A tripod's sliding aluminium column is locked by a hand screw. This part passes the screw's thrust to the column without letting the turning screw scar it.

Distances are from the column's axis, along the screw:
- The column's flat corner face, 5.2 mm wide, lies at 13.5 mm when clamped.
- The housing has a 4.2 mm hole from 14.1 to 16.5 mm, then a 5 mm hole to 18 mm, then M6 thread to 27.5 mm.
- The M6 screw is 10 mm long under its knob. The knob must stay clear of the housing, and at least 6 mm of thread must engage.
- Thrust is 830 N at a normal hand torque.
- The part must not fall into the bore when the column is drawn out, and must still clamp when scatter in the column puts its corner face 0.5 mm further in.
- Outdoor use, wet and gritty.
- 2,000 a year.

The pad has to slide, push and stay captive, so it is a stepped plunger. The 4.1 mm nose runs in the 4.2 mm hole. The 4.9 mm head cannot pass the step at 16.5 mm, and the screw shuts it in from behind.

The nose is 3.8 mm long. Clamped, the head's underside stands at 13.5 + 3.8 = 17.3 mm, which leaves 0.8 mm of travel before it meets the step. That covers a corner face 0.5 mm further in.

At 6.5 mm overall, the screw's tip stops at 20 mm. It then has 7.5 mm of thread engaged, and the knob stands 2.5 mm off the housing.

I turn it from C360 brass, which does not rust and runs well against a steel screw, and tumble it. A 0.3 mm chamfer leaves a 3.5 mm contact face: 830 / 9.6 = 86 MPa, which the aluminium corner bears.

The part in CadQuery (millimetres):

```python
"""Clamp pad. Presses on the column's flat corner face; its head is shut in between the screw and a step of the hole.

z = 0 is the face that meets the column, 13.5 mm from the column's axis when clamped; z runs outward to the screw.
"""

import cadquery as cq

EDGE = 0.3
PAD_D = 4.1
PAD_NOSE = 3.8
PAD_HEAD_D = 4.9
PAD_L = 6.5

result = (
    cq.Workplane("XY")
    .circle(PAD_D / 2)
    .extrude(PAD_NOSE)
    .faces("<Z")
    .edges()
    .chamfer(EDGE)
    .union(cq.Workplane("XY", origin=(0, 0, PAD_NOSE)).circle(PAD_HEAD_D / 2).extrude(PAD_L - PAD_NOSE))
)
```
